- Joins a fan ring to the end of the hollow axle that tilts it, and leads the motor wires from one to the other.
- Datum: the centre of the axle's end face. The axle is a 30 × 26 mm steel tube, turned to 29.95 mm to leave room for glue, with 6.1 mm holes in its top, 18 and 34 mm from the end.
- The ring is 780 mm across. Its centre lies 278 mm outboard, 330 mm along the flight line and 50 mm below.
- On the ring's side that faces the axle, six M5 screws come out, 5.2° to each side of a line from the ring's centre that lies at 40° to the flight line. They sit 60 and 22 mm above the ring's mid-plane and 36 mm below it.
- A 12 mm wire bundle leaves the ring at mid-plane, between the screws.
- Thrust of 270 N at the ring's centre twists the axle with 89 N·m and bends it with 75 N·m.
- Two a year, and two of the opposite hand.

One milled piece of 6061 can hold a curved foot, an axle socket and a wire channel, which would otherwise need welding and truing.

The foot follows the ring at 390 mm radius, 9 mm thick and 117 mm tall. Thrust levers the ring on it with 270 × 0.39 = 105 N·m, which pulls about 400 N on each lowest screw. The M5 threads run through the full 9 mm.

The axle is bonded 44 mm deep in a boss with at least 6 mm of wall. Two M6 screws also enter its holes. If the glue failed, each would carry 89 / 0.015 / 2 = 3 kN in shear.

The wires must climb 50 mm from ring to axle. An 18 mm hole leads into an upright 22 mm well, drilled from below, which opens into a chamber behind the axle. A plug closes the well. The bracket is tumbled and painted, with the axle's bore and the threads masked.

The part in OpenSCAD (millimetres):

```openscad
// Bracket.

$fn = 96;

FAN_REACH = 330;  // a level ring's centre lies this far beyond
FAN_DROP = 50;    // and under its axle
STAY_SWEEP = 40;  // between the flight line and the line from the ring's centre to the foot's middle
RING_D = 780;
RING_SCREW_ANGLE = 5.2;
RING_SCREW_Z = [60, 22, -36];
FOOT_T = 9;
FOOT_ANGLE = 6.3;
FOOT_DROP = 96;
BOSS_D = 44;
BOSS_H = 42;
BOSS_L = 44;
BOSS_BACK = 16;
BOSS_ROOT = 12;
BOSS_BLOCK = 46;
BOSS_FILLET = 8.5;
BOSS_PINS = [18, 34];
AXLE_END = 278;  // inboard of the ring's centre

// the cable way
WELL_D = 22;
WELL_R = 420;
WELL_TOP = 8;
DUCT_W = 32;
DUCT_DROP = 64;
DUCT_FILLET = 10.5;
CHAMBER_L = 12;
WAY_D = 18;

AXLE_D = 30;
AXLE_BORE = 26;
SLIP = 0.05;
LEAD_IN = 0.5;

FOOT_R = RING_D / 2 + SLIP;
ARC_STEPS = 12;  // on each side of the foot's middle
eps = 0.01;

function polar(radius, angle) = radius * [cos(angle), sin(angle)];

function foot_arc(radius, way) =
    [for (i = [-ARC_STEPS:ARC_STEPS]) polar(radius, way * FOOT_ANGLE * i / ARC_STEPS)];

// Rounds the inner corners of an outline.
module fillet(r) {
    offset(r = -r) offset(delta = r) children();
}

// The ring's own axes as its bracket sees it: X points to the foot's middle.
module bracket_ring() {
    translate([-FAN_REACH, -AXLE_END, 0]) rotate([0, 0, STAY_SWEEP]) children();
}

// The bracket's three tiers: the foot on the ring, the foot with the cable duct, and both with the axle's block.
module foot() {
    polygon(concat(foot_arc(FOOT_R, 1), foot_arc(FOOT_R + FOOT_T, -1)));
}

module duct() {
    fillet(DUCT_FILLET) {
        foot();
        translate([WELL_R, 0]) circle(d = DUCT_W);
        translate([FOOT_R + FOOT_T / 2, -DUCT_W / 2])
            square([WELL_R - FOOT_R - FOOT_T / 2, DUCT_W]);
    }
}

module head() {
    fillet(BOSS_FILLET) {
        bracket_ring() duct();
        translate([-BOSS_BLOCK / 2, -BOSS_BACK])
            square([BOSS_BLOCK, BOSS_ROOT + BOSS_BACK]);
    }
}

module tier(drop) {
    translate([0, 0, -drop]) linear_extrude(drop + BOSS_H / 2) children();
}

module boss() {
    translate([0, BOSS_L, 0]) rotate([90, 0, 0])
        linear_extrude(BOSS_L - BOSS_ROOT + 1)
            intersection() {
                circle(d = BOSS_D);
                square([BOSS_D, BOSS_H], center = true);
            }
}

module bore() {
    rotate([-90, 0, 0]) rotate_extrude() polygon([
        [0, -CHAMBER_L],
        [AXLE_BORE / 2, -CHAMBER_L],
        [AXLE_BORE / 2, 0],
        [AXLE_D / 2, 0],
        [AXLE_D / 2, BOSS_L - LEAD_IN],
        [AXLE_D / 2 + LEAD_IN, BOSS_L],
        [AXLE_D / 2 + LEAD_IN, BOSS_L + eps],
        [0, BOSS_L + eps]
    ]);
}

// Drilled from below, and blind: it ends in the drill's point.
module bracket_well() {
    translate([WELL_R, 0, 0]) rotate_extrude() polygon([
        [0, -DUCT_DROP - eps],
        [WELL_D / 2, -DUCT_DROP - eps],
        [WELL_D / 2, WELL_TOP],
        [0, WELL_TOP + WELL_D / 2 / tan(59)]
    ]);
}

module bracket_way() {
    translate([FOOT_R - 1, 0, -FAN_DROP]) rotate([0, 90, 0])
        cylinder(d = WAY_D, h = WELL_R - FOOT_R);
}

module ring_screws() {
    for (way = [1, -1], z = RING_SCREW_Z)
        rotate([0, 0, way * RING_SCREW_ANGLE])
            translate([FOOT_R - 1, 0, z - FAN_DROP]) rotate([0, 90, 0])
                cylinder(d = 5, h = FOOT_T + 2);
}

module bracket_pins() {
    for (y = BOSS_PINS)
        translate([0, y, 0]) cylinder(d = 6, h = BOSS_H / 2 + eps);
}

difference() {
    union() {
        tier(FOOT_DROP) bracket_ring() foot();
        tier(DUCT_DROP) bracket_ring() duct();
        tier(BOSS_H / 2) head();
        boss();
    }
    bore();
    bracket_ring() {
        bracket_well();
        bracket_way();
        ring_screws();
    }
    bracket_pins();
}
```
